A stainless probe, 6.35 mm across, slides up and down at 100 mm/s, wet with diesel, and needs a replaceable guide at the lower end of its head. Heights count from the floor of a recess above, 14 mm across and 2.5 mm deep. A holder with an 11.5 mm through bore, 9 mm long, comes up from below and stops with its top 3.7 mm under that floor. The guide must also keep a rubber wiping ring, 9 mm outside, 6 mm inside and 1.5 mm thick, which strips the probe before it enters and can be picked out from below. Nothing may squeeze the ring but its own stretch on the probe. The side load is about 1 N. Vials pass 29.5 mm under the recess floor. 200 a year.

PTFE slides dry on stainless steel and shrugs off diesel. It also creeps under steady pressure, so the shape must keep clamping force away from it. The space between recess floor and holder is 3.7 mm high. A flange of just that thickness would have no play, and a few hundredths too much would clamp it. So the flange is 3.6 mm thick, which leaves 0.1 mm of play.

The flange, 13.98 mm across, centres the bush in the recess, and the 11.46 mm shank slips into the holder. The 6.6 mm bore leaves the probe 0.125 mm a side over about 21 mm of length. At 1 N the pressure is under 0.01 MPa.

The ring sits in a groove near the lower end, 9.8 mm across and 1.7 mm high, with 0.2 mm of play in height. A groove of 9.4 mm would leave the loose ring 0.2 mm a side, but stretched from 6 to 6.35 mm on the probe it grows to about 9.25 mm outside, which would leave 0.075 mm. The probe can stray 0.125 mm in the bore, so that groove would squeeze the ring by about 0.05 mm. In 9.8 mm the ring floats with about 0.27 mm a side, and 0.83 mm of wall stays round it. A 1 mm lip below holds it in, and the 7.7 mm mouth leaves its inner edge bare for a pick. The bush ends 25.2 mm below the recess floor, 4.3 mm above the vials. Every surface is round, so it is turned complete on a lathe.

CAD program (build123d, mm):

```python
"""Probe bush. Heights count from the flange's underside, at the holder's top, 3.7 below the recess floor."""

from build123d import *

SLIP = 0.02
GUIDE_GAP = 1.2
BUSH_D, BUSH_BORE, BUSH_FLANGE, BUSH_L = 11.5, 6.6, 14, 21.5
BUSH_PILOT = 2.5  # depth of the recess, which centres the bush; the holder only holds it up
BUSH_PLAY = 0.1  # between flange and recess floor, so that nothing clamps the PTFE
WIPER_GROOVE = (9.8, 1.7)  # clear of the ring as stretched on the probe, wherever the probe strays in the bore
WIPER_MOUTH = 7.7
WIPER_LIP = 1
GROOVE_Z, BUSH_TOP = (WIPER_LIP - BUSH_L, WIPER_LIP - BUSH_L + WIPER_GROOVE[1]), GUIDE_GAP + BUSH_PILOT - BUSH_PLAY


def bush_profile():
    """Radius and height, from the lower mouth round the outside, and down the bore to the wiper's groove."""
    bore, mouth, groove, shank, flange = BUSH_BORE / 2, WIPER_MOUTH / 2, WIPER_GROOVE[0] / 2, BUSH_D / 2 - SLIP, (BUSH_FLANGE - SLIP) / 2
    relief = GROOVE_Z[1] + WIPER_LIP
    return [(mouth, -BUSH_L), (shank - 0.5, -BUSH_L), (shank, 0.5 - BUSH_L), (shank, 0), (flange, 0), (flange, BUSH_TOP), (bore + 0.5, BUSH_TOP), (bore, BUSH_TOP - 0.5),
            (bore, relief + 0.2), (mouth, relief), (mouth, GROOVE_Z[1]), (groove, GROOVE_Z[1]), (groove, GROOVE_Z[0]), (mouth, GROOVE_Z[0])]


with BuildPart() as p:
    with BuildSketch(Plane.XZ):
        Polygon(*bush_profile(), align=None)
    revolve(axis=Axis.Z)

result = p.part
```
